- Closes the front of a robot car's folded card cover and lets light through to two sensors. It should look like an old car's upright, bowed radiator grille.
- Datum, mm: deck, centre line; y rearward, z up.
- Cover: inner side faces at x ±42.5. Its front edge follows radius 94 about y 18, from y −76 at the middle. The bonnet's underside is at z 58.7 on the centre line and falls at 25°. Side openings begin at y −55 and must stay clear.
- Sensors: at x ±10.5, z 20, looking forward and 40° outward. Their holders reach y −62.9 at x ±8.5. The cover passes 6 mm further back while it is fitted.
- Pupils fit and paint it; they have white glue but no tools for this job.
- Only fingers load it; the chassis takes the bumps.
- Dry rooms; 3,000 a year.

The sensors need light and the cover needs a bowed front, so this is a slotted strip of 1.5 mm card, die-cut and curved over a form. White glue bonds it to the cover.

Its outer radius is 93 mm, which sets it 1 mm behind the cover's edge. At the sensor holders its inner face is 10 mm away, so 4 mm remain while the cover slides. At each side it turns into a glue flap about 9 mm long, which ends at y −55.5, just short of the side openings.

Five slots, 5 mm wide at 11.3 mm pitch, leave bars of 6.3 mm. The pitch puts a slot almost straight ahead of each sensor. Their tops follow the bonnet's 25° slope. The bars do shade the sensors at some angles.

The gable's peak stays 0.3 mm under the bonnet, so the grille slips in from the front. Each corner crease is open from z 10.5 to 31.5.

The part in build123d (millimetres):

```python
"""Grille."""

import math
from build123d import *

CARD = 1.5
FOLD_R = 2 * CARD  # outside of a crease
BODY_W = 88
EAVE_Z, BONNET_SLOPE = 40, 25
BONNET_NOSE, BONNET_R = -76, 94
CUT_R = 0.5
RULE_GAP = 3
GRILLE_INSET, GRILLE_GAP, GRILLE_LAND, GRILLE_FLAP_END = 1, 0.3, 2, -55.5
GRILLE_SEAM = (10.5, 31.5)  # open stretch of each corner crease, from foot to top
SLOT_W, SLOT_PITCH, SLOT_FOOT, SLOT_PEAK, SLOTS = 5, 11.3, 10, 50.5, 5
SIDE_X = BODY_W / 2
RIDGE_Z = EAVE_Z + SIDE_X * math.tan(math.radians(BONNET_SLOPE))
GRILLE_Y = BONNET_NOSE + BONNET_R  # axis of the grille's curve
GRILLE_R = BONNET_R - GRILLE_INSET


def polar(radius, degrees):
    return radius * math.cos(math.radians(degrees)), radius * math.sin(math.radians(degrees))


def rounded(corners):
    """A face from corners (u, v, radius)."""
    with BuildSketch(mode=Mode.PRIVATE) as sketch:
        with BuildLine():
            Polyline(*[c[:2] for c in corners], close=True)
        make_face()
        for u, v, radius in corners:
            if radius:
                fillet(sketch.vertices().sort_by_distance((u, v, 0))[0], radius)
    return sketch.sketch


def inside(corners):
    """The inner face of a strip of card whose outer face runs clockwise through corners (u, v, radius)."""
    ways = [(Vector(*b[:2]) - Vector(*a[:2])).normalized() for a, b in zip(corners, corners[1:])]
    normals = [Vector(w.Y, -w.X) for w in ways]
    shifts = [(a + b) * (CARD / (1 + a.dot(b))) for a, b in zip(normals[:1] + normals, normals + normals[-1:])]
    return [(u + s.X, v + s.Y, max(radius - CARD, 0)) for (u, v, radius), s in zip(corners, shifts)]


def folded(corners):
    """The section of a folded strip of card."""
    return rounded(corners + inside(corners)[::-1])


def grille_corner():
    """The angle at which the grille's curve ends, and the corner (x, y) where its land meets the side."""
    x = SIDE_X - CARD
    reach = GRILLE_LAND + FOLD_R
    angle = math.degrees(math.asin(x / math.hypot(GRILLE_R, reach)) - math.atan(reach / GRILLE_R))
    return angle, (x, GRILLE_Y - math.sqrt(GRILLE_R**2 + reach**2 - x**2))


def grille_section():
    angle, (x, y) = grille_corner()
    nose = GRILLE_Y - GRILLE_R / math.cos(math.radians(angle))
    return [(x, GRILLE_FLAP_END, 0), (x, y, FOLD_R), (0, nose, GRILLE_R), (-x, y, FOLD_R), (-x, GRILLE_FLAP_END, 0)]


def grille_top(x):
    """Its gable falls from just under the ridge to the glue flaps, which end under the eaves."""
    peak, flap = RIDGE_Z - CARD / math.cos(math.radians(BONNET_SLOPE)) - GRILLE_GAP, EAVE_Z - FOLD_R * 2 / 3
    return max(peak + (flap - peak) * abs(x) / (SIDE_X - FOLD_R), flap)


def grille_slots():
    """For each slot: its place along the curve, and its outline (across, z), whose top follows the gable."""
    slots = []
    for k in range(SLOTS):
        along = (k - (SLOTS - 1) / 2) * SLOT_PITCH
        top = lambda u: SLOT_PEAK - abs(along + u) * math.tan(math.radians(BONNET_SLOPE))
        a, b = -SLOT_W / 2, SLOT_W / 2
        slots.append((along, [(a, SLOT_FOOT, CUT_R), (b, SLOT_FOOT, CUT_R), (b, top(b), CUT_R), (a, top(a), CUT_R)]))
    return slots


with BuildPart() as grille:
    with BuildSketch():
        add(folded(grille_section()))
    extrude(amount=RIDGE_Z)
    with BuildSketch(Plane.XZ):  # gable
        half = [(SIDE_X, 0, 0), *[(x, grille_top(x), 0) for x in (SIDE_X, SIDE_X - FOLD_R)]]
        add(rounded([*half, (0, grille_top(0), CARD), *[(-u, v, r) for u, v, r in half[::-1]]]))
    extrude(amount=BONNET_R, both=True, mode=Mode.INTERSECT)
    for along, outline in grille_slots():
        c, s = polar(1, math.degrees(along / GRILLE_R))
        with BuildSketch(Plane((GRILLE_R * s, GRILLE_Y - GRILLE_R * c, 0), x_dir=(c, s, 0), z_dir=(s, -c, 0))):
            add(rounded(outline))
        extrude(amount=2 * CARD, both=True, mode=Mode.SUBTRACT)
    angle, (x, y) = grille_corner()
    with BuildSketch(Plane.XY.offset(GRILLE_SEAM[0])):  # seams: each takes out the corner's round
        with Locations((x - FOLD_R, y + FOLD_R * math.tan(math.radians(45 - angle / 2)))):
            Polygon((0, 0), polar(2 * FOLD_R, angle - 90), polar(2 * FOLD_R, 0), align=None)
        offset(amount=(RULE_GAP - math.radians(90 - angle) * (FOLD_R - CARD / 2)) / 2, kind=Kind.INTERSECTION)
        mirror(about=Plane.YZ)
    extrude(amount=GRILLE_SEAM[1] - GRILLE_SEAM[0], mode=Mode.SUBTRACT)

result = grille.part
```
